- Closes the cell bay in the back of a toy robot. Children must not open it without a tool, and its screw must stay with it.
- Datum: centre of the bay's opening, in the flat face of the back. The opening is 55 mm wide and 30.4 mm high; the flat panel round it is 60 mm wide. A rebate for the door, 1.5 mm deep, 58.1 mm wide and 33.5 mm high, surrounds the opening and runs on upward round the screw's well.
- The two AA cells inside reach to 1.8 mm below the face.
- Below the opening, a slot 12.6 mm wide runs under the back wall to 18.9 mm below the datum. The wall's underside is 1.4 mm below the face.
- 20.2 mm above the datum is a round well, 7.8 mm across and 3.6 mm deep. From its floor a clearance hole 3.6 mm across goes 5.6 mm deeper, so that the thread is free once the screw has backed out; the pilot hole for the screw begins there.
- Screw: 2.6 mm tapping, 12 mm long, head 4.9 mm across and 2.2 mm high, waisted to 1.8 mm for 6.5 mm under the head.
- If the toy is dropped, the cells (23 g each) strike the door.
- 100,000 a year.

The door has to hold at both ends with a single screw. It is a 1.5 mm ABS plate, injection moulded, 57.8 by 33.2 mm, so it laps the opening all round and stays 0.3 mm clear of the largest cells. At the bottom a tongue 12 mm wide and 1.3 mm thick reaches 1.6 mm past the edge, under the back wall. The door tilts in and then swings shut.

At the top a tab carries the screw in a cup that fills the well. The cup's floor is 1.3 mm thick and lies deep enough for the head to end just below the face. Its hole is 2.1 mm: the 2.6 mm thread is wound through once, and then the 1.8 mm waist turns freely but can't fall out.

Three shallow grooves give a fingertip some hold. Everything opens along one direction, so a two-plate mould is enough.

CAD program (CadQuery, mm):

```python
"""Battery door. The brief's datum lies at (0, 30, 203) here; x runs across, y out of the back, z up."""

import cadquery as cq

DRAFT = 0.7
PILOT_D = 2.1
BAY_Z = 203
BAY_L = 54.6
BAY_H = 30
BACK_Y = 30
DOOR_T = 1.5
DOOR_SCREW_Z, DOOR_SEAT_Y, DOOR_CUP_Y, DOOR_CUP_D = 223.2, 27.7, 26.4, 7.5


def whole(outline):
    """The closed outline of which this is the half."""
    return outline + [(-x, y) for x, y in outline[::-1] if x]


def door_outline():
    x, low, high = BAY_L / 2 + 1.6, BAY_Z - BAY_H / 2 - 1.6, BAY_Z + BAY_H / 2 + 1.6
    return whole([(x, low), (x, high), (6, high), (4.2, DOOR_SCREW_Z + 3.9)])


door_y, low = BACK_Y - DOOR_T, BAY_Z - BAY_H / 2 - 1.6

door = cq.Workplane("XZ", origin=(0, BACK_Y, 0)).polyline(door_outline()).close().extrude(DOOR_T)

# screw cup, with its seat and pilot hole
cup = (
    cq.Workplane("XZ", origin=(0, door_y + 0.5, DOOR_SCREW_Z))
    .circle(DOOR_CUP_D / 2)
    .extrude(door_y + 0.5 - DOOR_CUP_Y, taper=DRAFT)
)
seat = (
    cq.Workplane("ZX", origin=(0, DOOR_SEAT_Y, DOOR_SCREW_Z))
    .circle(5.3 / 2)
    .extrude(BACK_Y + 1 - DOOR_SEAT_Y, taper=-DRAFT)
)
pilot = (
    cq.Workplane("XZ", origin=(0, BACK_Y, DOOR_SCREW_Z))
    .circle(PILOT_D / 2)
    .extrude(BACK_Y - DOOR_CUP_Y + 1)
)
door = door.union(cup).cut(seat).cut(pilot)

# tongue
tongue = (
    cq.Workplane("XZ", origin=(0, door_y, low - 0.1))
    .rect(12, 3)
    .extrude(1.3, taper=DRAFT)
)
door = door.union(tongue)

# finger grooves
grooves = (
    cq.Workplane("XZ", origin=(0, BACK_Y, BAY_Z + 9))
    .rarray(1, 2.5, 1, 3)
    .slot2D(14, 1.2)
    .extrude(0.4)
)
door = door.cut(grooves)

result = door
```
